Two a cart, twenty a year: the panel that closes each flank of a wheeled robot's lower hull, behind the tyres.

Datum: the floor, below the midpoint between the axles. The frame's flank has M5 threads 230 mm ahead, 25 behind and 280 behind, each at heights of 127.5 and 327.5 mm. Allow for weld errors of half a millimetre.

Two bearing housings, 113 mm long and 60 high, stand out through the panel 200 mm ahead and 200 behind, 175 mm up.

The panel covers the ends of its neighbours. The floor's outer face is 113.5 mm up and the tail's 311.5 behind. The nose runs through (261.5 ahead, 340 up), (261.5, 316), (332, 152) and (272, 113.5). The hull's top is at 340.

A push-in rubber buffer, 16 mm across with a stem for a 6 mm hole, sits 274 ahead and 66 up. Stay at least 45 mm off the floor. The panel carries no other load.

Nothing here needs a fold, so the panel is a flat blank of 1.5 mm 5052-H32, laser cut, brushed at the edges and powder coated. Because it is flat, the same blank serves the left and the right flank.

Its outline follows the outer faces of nose, floor and tail, and so hides their cut edges. At the front a narrow skirt hangs down to 56 mm to carry the buffer. It is 20 mm wide between its lower corners, which have 6 mm radii.

Two slots of 126 x 66 mm let the bearing housings through with about 6 mm at each end and 3 above and below. The housings are lined up with their axles, not with the panel, so they must not touch it.

Six holes of 6.6 mm take the M5 screws with 0.8 mm of room each way. The buffer snaps into a 6 mm hole.

The model, in CadQuery:

```python
"""Hull side, drawn lying flat. From the datum x runs to the rear, so that what is ahead is negative, and y runs up; z is the sheet's thickness."""

import cadquery as cq

SIDES = (1, -1)
SETTING_HOLE = 6.6  # for M5, where a weldment must be lined up
TYRE_D = 350
WHEELBASE = 400
AXLE_Z = TYRE_D / 2
TUBE = 25
FRAME_FRONT = -260
FRAME_BACK = 310
FRAME_LOW = 115
FRAME_TOP = 340
FRAME_Y = (FRAME_BACK + FRAME_FRONT) / 2
RAIL_Z = (FRAME_LOW + TUBE / 2, FRAME_TOP - TUBE / 2)
WALL_SCREWS = (-255, 0, 255)
SKIN = 1.5
HULL_FLOOR = FRAME_LOW - SKIN
NOSE = [(FRAME_FRONT - SKIN, FRAME_TOP), (FRAME_FRONT - SKIN, 316), (-332, 152), (-272, HULL_FLOOR), (FRAME_FRONT + TUBE, HULL_FLOOR)]
SKIRT = [(-300, 131), (-283, 56, 6), (-263, 56, 6), (-247, HULL_FLOOR, 3)]  # each side's front corner hangs down, inside the tyre's outline
BUFFER_AT = (-274, 66)
BUFFER_HOLE = 6

HULL_SCREWS = [(FRAME_Y + y, z) for y in WALL_SCREWS for z in RAIL_Z]

# corners (x, y) or (x, y, radius)
corners = [NOSE[0], NOSE[1], (*NOSE[2], 3), *SKIRT, (FRAME_BACK + SKIN, HULL_FLOOR, 3), (FRAME_BACK + SKIN, FRAME_TOP)]

part = (
    cq.Workplane("XY")
    .polyline([c[:2] for c in corners])
    .close()
    .pushPoints([(s * WHEELBASE / 2, AXLE_Z) for s in SIDES])
    .slot2D(126, 66)
    .pushPoints(HULL_SCREWS)
    .circle(SETTING_HOLE / 2)
    .pushPoints([BUFFER_AT])
    .circle(BUFFER_HOLE / 2)
    .extrude(SKIN)
)

for x, y, *radius in corners:
    if radius:
        part = part.edges(cq.selectors.NearestToPointSelector((x, y, SKIN / 2))).fillet(radius[0])

result = part
```
